Two rails guide a 5.5 kg battery as it slides into a drone and hold it down on its tray. Measured from the pack's centreline on the tray's top face, the pack's runner reaches x = 69 mm and is 6 mm high. Above it the pack is 66 mm half wide, up to a shoulder at 10.6 mm. The pack can arrive 2 mm off to the side or 2 mm too high. Tapping screws, 2.9 × 9.5 mm, come up through the 2 mm tray at x = 74.5 and y = 0 and ±64. The tray ends at x = 80, and posts stand in the way beyond y = ±94. After a hard landing the pack may pull up with 390 N on each rail. Grit, -10 to +50 °C, no lubrication; 200 rails a year.

Acetal slides dry and shrugs off grit, and it mills cleanly from strip, which suits 200 a year.

A lip 3.7 mm thick lies 2.6 mm over the runner, with 0.3 mm of play above and beside it. Over the 136 mm straight stretch, 390 N shears it at under 1 MPa. The rail is 10 mm high and passes under the pack's shoulder with 0.6 mm to spare.

Over the last 20 mm the mouth opens 3 mm sideways and 2 mm upward, which gathers a pack that arrives askew. Both ends are flared alike and the screw holes are symmetrical, so the same rail, turned round, serves the other side. At 176 mm it clears the posts by 6 mm at each end. The 2.3 mm pilot holes go right through.

CAD program (FreeCAD, mm):

```python
"""Battery rail. Its lip lies over the pack's runner; its flared mouth gathers the pack from anywhere in the bay."""

import FreeCAD as App
import Part
from FreeCAD import Vector

RUNNER = (62, 69, 6)
RAIL_X, RAIL_L, RAIL_H, RAIL_PLAY, RAIL_SCREW_X, RAIL_PITCH = (66.4, 79), 176, 10, 0.3, 74.5, 64
RAIL_FLARE = (20, 3, 2)  # at each end: length, sideways, upward
RAIL_SCREWS = [(way * RAIL_SCREW_X, k * RAIL_PITCH) for way in (1, -1) for k in (-1, 0, 1)]
RAIL_PILOT, REBATE_X, REBATE_Z = 2.3, RUNNER[1] + RAIL_PLAY, RUNNER[2] + RAIL_PLAY


def flared(value, by):
    """Along the rail: a place, and a size that grows toward both ends."""
    end, start = RAIL_L / 2, RAIL_L / 2 - RAIL_FLARE[0]
    return [(-end, value + by), (-start, value), (start, value), (end, value + by)]


def prism(points, along):
    points = [Vector(*p) for p in points]
    return Part.Face(Part.makePolygon(points + points[:1])).extrude(along)


def plan(x):
    return [(RAIL_X[1], -RAIL_L / 2, 0), (RAIL_X[1], RAIL_L / 2, 0),
            *[(u, y, 0) for y, u in flared(x, RAIL_FLARE[1])[::-1]]]


rail = prism(plan(RAIL_X[0]), Vector(0, 0, RAIL_H))
rebate = [(0, -RAIL_L / 2, 0), (0, RAIL_L / 2, 0), *[(0, y, z) for y, z in flared(REBATE_Z, RAIL_FLARE[2])[::-1]]]
rail = rail.cut(prism(rebate, Vector(RAIL_X[1], 0, 0)))
rail = rail.fuse(prism(plan(REBATE_X), Vector(0, 0, RAIL_H))).removeSplitter()
for x, y in RAIL_SCREWS[:3]:
    rail = rail.cut(Part.makeCylinder(RAIL_PILOT / 2, RAIL_H, Vector(x, y, 0)))

result = rail
Part.show(result)
```
